Two 20 × 32 × 7 mm ball bearings carry a motor's rotor in an aluminium housing, and something must keep their outer rings from sliding out of the open end. The outer rings end flush with the face of a round boss, 48 mm across, which has three M3 threads on a 40 mm circle, 7 mm deep; a rotating hub of 23 mm passes through the middle, and a rotating plate runs 3.5 mm above the boss face. The part sees about 100 N of axial thrust from the gear, sits in grease, and is needed 20 times a year.

A flat ring does this. It is turned from 6061-T6 bar, and the three holes are drilled in a jig.

The bore is 29 mm. That covers the outer ring by 1.5 mm all round and stays 3 mm clear of the 23 mm hub. The outside is 48 mm, level with the boss.

Height is the tight direction. At 2.5 mm thick the ring leaves 1 mm to the rotating plate, so no screw head may stand proud. The holes are countersunk to 6.72 mm for M3 heads, which takes 1.66 mm of the thickness and leaves 0.84 mm under the cone. Each screw holds only about 33 N of the thrust, so that is enough.

CAD program (build123d, mm):

```python
"""Bearing retainer."""

from functools import cache
from math import cos, radians, sin
from build123d import *

BEARING_D = 32
RETAINER_D, RETAINER_T, RETAINER_PCD = 48, 2.5, 40
Z = Vector(0, 0, 1)
ADD = Mode.ADD
CUT = Mode.SUBTRACT


def polar(r, angle):
    return r * cos(radians(angle)), r * sin(radians(angle))


def bolt_circle(pcd, count, z, first=None):
    first = 180 / count if first is None else first
    return [(*polar(pcd / 2, first + 360 * k / count), z) for k in range(count)]


def outline(*corners):
    """A polygon; a third number at a corner is its radius."""
    face = Face(Wire.make_polygon([c[:2] for c in corners]))
    for x, y, r in (c for c in corners if len(c) > 2 and c[2]):
        face = face.fillet_2d(r, [face.vertices().sort_by_distance((x, y, 0))[0]])
    return face if face.normal_at().Z > 0 else -face


def turned(*corners, mode=ADD):
    """Revolves a half section (r, z) about z."""
    revolve(Plane.XZ * outline(*corners), Axis.Z, mode=mode)


def sink(points, way, *steps):
    """Holes of a half section (r, depth), from each point along way."""
    section = Plane.XZ * outline((0, steps[0][1]), *steps, *([(0, steps[-1][1])] if steps[-1][0] else []))
    tool = Solid.revolve(section, 360, Axis.Z)
    add([Plane(p, z_dir=way).location * tool for p in points], mode=CUT)


@cache
def make_bearing_retainer():
    with BuildPart() as retainer:
        turned((BEARING_D / 2 - 1.5, 0), (RETAINER_D / 2, 0), (RETAINER_D / 2, RETAINER_T), (BEARING_D / 2 - 1.5, RETAINER_T))
        sink(bolt_circle(RETAINER_PCD, 3, RETAINER_T), -Z, (3.36, 0), (1.7, 1.66), (1.7, RETAINER_T))
    return retainer.part


result = make_bearing_retainer()
```
